Design the foot of a round collapsible stool, 200,000 a year, which passes 1,000 N to grass or paving and lets rain out. Heights are from the ground: nested rings of 83 to 123 mm radius stand at 5.5 mm, and the largest has six tabs, 4.2 mm long with 1.3 mm outward barbs, at every 60° (18 mm wide at 0° and 180°, the others 14 mm); a 120 mm grip disc, 2.6 mm thick at its edge, lies with its face at 3 mm, and its two 24 mm clips, 52.6 mm in radius at 24.8° and 204.8°, have 1.4 mm barbs that catch at 23 mm. When the stool is shut, a lip of 128 mm inside radius comes down over this part, with a shoulder at 41.5 mm, and two lugs reaching 50.5 mm in radius, on legs of 47.5 mm, must be held down at 84.8° and 264.8°, their tops at 34.9 mm.

The part is a shallow PP cup, injection moulded with a straight pull. Its outside radius of 127.4 mm leaves 0.6 mm in the lip.

Twenty-four feet run from 80 mm radius out to the wall, so they lie under every ring. They are cored from above to keep the walls even. They stand between the tab windows, and the wall comes down to 0.5 mm from the ground to shield the tabs. The windows are 1.3 mm deeper inward than the tabs and drain the floor outside the collar, all but the feet's cores.

A collar holds the grip disc; water inside it can only seep out past the disc. Its barbs drop into two notches with 1.2 mm of catch, which also keep the disc from turning. Two posts carry the lock ledges, with their undersides at 35.5 mm and their edges at 48 mm radius. That gives the lugs 2.5 mm of overlap and 0.6 mm of play. The ledges are open from below through the bore, so they need no slide.

The model, in CadQuery:

```python
"""Base."""

from math import cos, degrees, radians, sqrt, tan
import cadquery as cq

JOINTS, GROUPS = 8, 6
SLEEVE_R, STEP = 85.4, 4.7  # outside of the wall at a ring's foot; the largest fits in the seat
PITCH = 46.5
CONE = tan(radians(1))
WALL = 2.8
SHIFT = 9
PIN_Z = 6.5
TAB_WIDTHS = (18, 14, 14)
TAB_BARB = 1.3
POCKET_Z = PIN_Z + PITCH
BASE_R, BASE_H, BASE_EDGE, RIM_R = 127.4, 38.5, 1.8, 0.8  # it fits in the seat's lip
SKIN, PLATE, PLAY = 2.2, 2.5, 0.3  # side walls, flat walls and running clearance
DRAFT = tan(radians(0.75))
FEET, FOOT_H, FOOT_FROM, FOOT_W = 24, 3, 80, 10  # they run from under the innermost ring out to the wall
GUARD_Z = 0.5  # the wall comes down this near to the ground, and shields the tabs
FLOOR_Z = FOOT_H + PLATE
SEAT_R = 128
DIAL_R, DIAL_T, DIAL_GAP = 60, 2.6, 0.6
COLLAR_R = 53
DIAL_TURN = 45
LEG_R = 47.5
LEDGE_W = 32
LEDGE_T = 3
LEDGE_Z = BASE_H - LEDGE_T
CLIP_W = 24
CLIP_L = 20
EYE_AT = 30


def radius(n):
    return SLEEVE_R + n * STEP


def bearing(n):
    """The radius at which ring n carries the pins of the ring inside it."""
    return radius(n) - CONE * POCKET_Z - 1


def twist(n):
    """Degrees that ring n turns in the next ring as the stool is shut."""
    return round(degrees(SHIFT / bearing(n + 1)), 1)


LOCK_AT = sum(twist(n) for n in range(JOINTS)) - DIAL_TURN  # how far the lock lugs are turned from the y axis when the closed stool is locked
DISC_PLACE = (
    cq.Location((0, 0, FOOT_H))
    * cq.Location((0, 0, 0), (0, 0, 1), LOCK_AT + 90 + EYE_AT)
    * cq.Location((0, 0, 0), (1, 0, 0), 180)
)


def turned(*points):
    """A solid of revolution through (r, z) points."""
    return cq.Workplane("XZ").polyline(points).close().revolve(360, (0, 0, 0), (0, 1, 0))


def band(r0, r1, z0, z1):
    return turned((r0, z0), (r1, z0), (r1, z1), (r0, z1))


def finger(section, width, z0, z1):
    """A strip of a turned section on the -y side: width at z0, and drafted toward z1."""
    tip = width / 2 - abs(z1 - z0) * DRAFT
    return (
        cq.Workplane("XZ")
        .polyline([(-width / 2, z0), (width / 2, z0), (tip, z1), (-tip, z1)])
        .close()
        .extrude(2 * SEAT_R)
        .intersect(section)
    )


def around(body, count, start=0, place=cq.Location()):
    """Copies of a body, spaced evenly round the axis of a place."""
    turns = cq.Workplane("XY").polarArray(0, start, 360, count)
    return turns.eachpoint(lambda loc: body.val().moved(place * loc))


def on_disc(body):
    """A body moved to the finger disc's place."""
    return cq.Workplane(obj=body.val().moved(DISC_PLACE))


def underside(r):
    """A point of a disc's back, which is a flat cone."""
    return r, -DIAL_T - DRAFT * (DIAL_R - r)


def bore(depth):
    return COLLAR_R - DRAFT * (depth - DIAL_T)


def socket(depth):
    """The room for a disc: a recess, a ledge and a bore."""
    return turned((0, 10), (DIAL_R + DIAL_GAP + 0.3, 10), underside(DIAL_R + DIAL_GAP), underside(COLLAR_R), (bore(depth), -depth), (0, -depth))


def collar(depth):
    """The wall round a socket."""
    rim, ledge = DIAL_R + DIAL_GAP + SKIN, -DIAL_T - PLATE
    return turned((0, -1), (rim + 0.2, -1), (rim, ledge), (COLLAR_R + SKIN, ledge), (bore(depth) + SKIN, -depth), (0, -depth))


r, top, under, inner = radius(JOINTS), FOOT_H - BASE_H, FOOT_H - LEDGE_Z, BASE_R - SKIN - DRAFT * BASE_H


def foot_outline(inset, z):
    """A foot's outline at height z: round at the inner end, and along the wall at the outer end."""
    half, start, end = FOOT_W / 2 - inset, FOOT_FROM + inset, inner + 1 - inset
    corner = sqrt(end**2 - half**2)
    return (
        cq.Workplane("XY", origin=(0, 0, z))
        .moveTo(start + half, -half)
        .lineTo(corner, -half)
        .threePointArc((end, 0), (corner, half))
        .lineTo(start + half, half)
        .threePointArc((start, 0), (start + half, -half))
        .close()
        .val()
    )


def foot(wall, z, depth):
    """A foot, or its core, from z down; it narrows by 10 degrees."""
    inset = wall + depth * tan(radians(10))
    return cq.Workplane(obj=cq.Solid.makeLoft([foot_outline(inset, z - depth), foot_outline(wall, z)]))


section = (
    cq.Sketch()
    .polygon([
        (0, FOOT_H), (inner, FOOT_H), (inner + 0.1, GUARD_Z), (inner + SKIN, GUARD_Z), (BASE_R, BASE_H),
        (BASE_R - SKIN, BASE_H), (inner, FLOOR_Z), (0, FLOOR_Z), (0, FOOT_H),
    ])
    .vertices(cq.selectors.NearestToPointSelector((BASE_R, 0, 0)))
    .fillet(BASE_EDGE)
    .reset()
    .vertices(">Y")
    .fillet(RIM_R)
    .reset()
)
base = cq.Workplane("XZ").placeSketch(section).revolve(360, (0, 0, 0), (0, 1, 0))

# Cored feet, windows with a lead-in for the tabs, the collar, and two posts with lock ledges
base = base.union(around(foot(0, FOOT_H, FOOT_H), FEET, 180 / FEET))
base = base.cut(around(foot(PLATE, FLOOR_Z, PLATE), FEET, 180 / FEET))

window = turned((r - WALL - TAB_BARB, 0), (r + 0.1, 0), (r + 0.1, FOOT_H + 1), (r + TAB_BARB, FLOOR_Z), (r - WALL - TAB_BARB, FLOOR_Z))
for k, width in enumerate(TAB_WIDTHS):
    base = base.cut(around(finger(window, width + PLAY, FLOOR_Z, 0), 2, 90 + k * 360 / GROUPS))

post = turned((COLLAR_R - 2, -DIAL_T - 1), (COLLAR_R + SKIN + 0.6, -DIAL_T - 1), (bore(-top) + SKIN + 0.3, top), (LEG_R + 1.7, top), (LEG_R + 0.6, top + 1.5), (LEG_R + 0.5, under))
base = base.union(on_disc(collar(CLIP_L + LEDGE_T)))
base = base.union(around(finger(post, LEDGE_W, -DIAL_T - 1, top), 2, 90 + EYE_AT, DISC_PLACE))
base = base.cut(on_disc(socket(-under)))

# the finger disc's barbs drop into notches, which keep it from turning
notch = finger(band(LEG_R, DIAL_R, top, 0.2 - CLIP_L), CLIP_W + 2 * PLAY, top, 0.2 - CLIP_L)
base = base.cut(around(notch, 2, 0, DISC_PLACE))

result = base
```
